An emergency stop has to sit on top of a handrail, where a patient can slap it. I need the housing that holds it. The rail is 50 mm wide with 5 mm edge radii, and its flat top has a 28 mm cable hole. M4 screws come up from inside the rail, 19.5 mm either side of that hole along the rail.

The button is a standard 22 mm type with a 40 mm head. It wants a 22.3 mm hole with a 3.2 mm wide notch reaching 13 mm from the centre. Below the mounting face its body goes down 30 mm, with soldered wires under that. A ring nut, 28 mm across and 6 mm high, tightens on the first 13 mm from below with a tubular key. Allow for a 200 N blow, and for hands sliding along the rail. 80 a year.

Button, nut and key are all round, so this is a turned cup in 6061 aluminium, coated. It is 48 mm in diameter, just inside the rail's width, and 36 mm high: 30 mm for the button's body and 6 mm for the wires.

The top is 3 mm thick, so the ring nut still finds its thread. It has the 22.3 mm hole and the notch that stops the button turning. Below it a 31 mm bore lets the 28 mm nut and its key pass.

That leaves a wall 8.5 mm thick, enough for two blind M4 threads 12 mm deep from below, so no screws show. A hand sliding along the rail can't pass over the pod: it meets an upright wall 30.5 mm high and has to go round it. The wall is round, and a 5 mm chamfer takes the sharp edge off the top.

The lower edge has a 0.5 mm chamfer all round. The rail's flat is only 40 mm wide between its edge radii, so on either side a sharp edge would stand up to 2 mm clear of the rail, where fingers slide by.

The model, in CadQuery:

```python
"""Button pod."""

import cadquery as cq

POD_D = 48
POD_H = 36
POD_SCREWS = ((0, -19.5), (0, 19.5))
STOP_NOTCH, STOP_NOTCH_R = 3.2, 13  # IEC 60947-5-1

COARSE = {3: 0.5, 4: 0.7, 5: 0.8, 6: 1, 8: 1.25, 10: 1.5, 12: 1.75}


def tap(m, points, depth):
    """Blind threads, drilled three pitches deeper."""
    thread = cq.Workplane("XY").pushPoints(points).circle(m / 2).extrude(depth)
    core = (
        cq.Workplane("XY")
        .pushPoints(points)
        .circle(round(m - COARSE[m], 1) / 2)
        .extrude(depth + 3 * COARSE[m])
    )
    return thread.union(core)


r = POD_D / 2
notch = (
    cq.Workplane("XY", origin=(0, 0, POD_H - 3))
    .box(STOP_NOTCH_R, STOP_NOTCH, 3, centered=(False, True, False))
)

result = (
    cq.Workplane("XZ")
    .polyline([(15.5, 0), (r - 0.5, 0), (r, 0.5), (r, POD_H - 5), (r - 5, POD_H), (11.15, POD_H), (11.15, POD_H - 3), (15.5, POD_H - 3)])  # 22.3 hole, IEC 60947-5-1
    .close()
    .revolve(360, (0, 0, 0), (0, 1, 0))
    .cut(tap(4, POD_SCREWS, 12))
    .cut(notch)
)
```
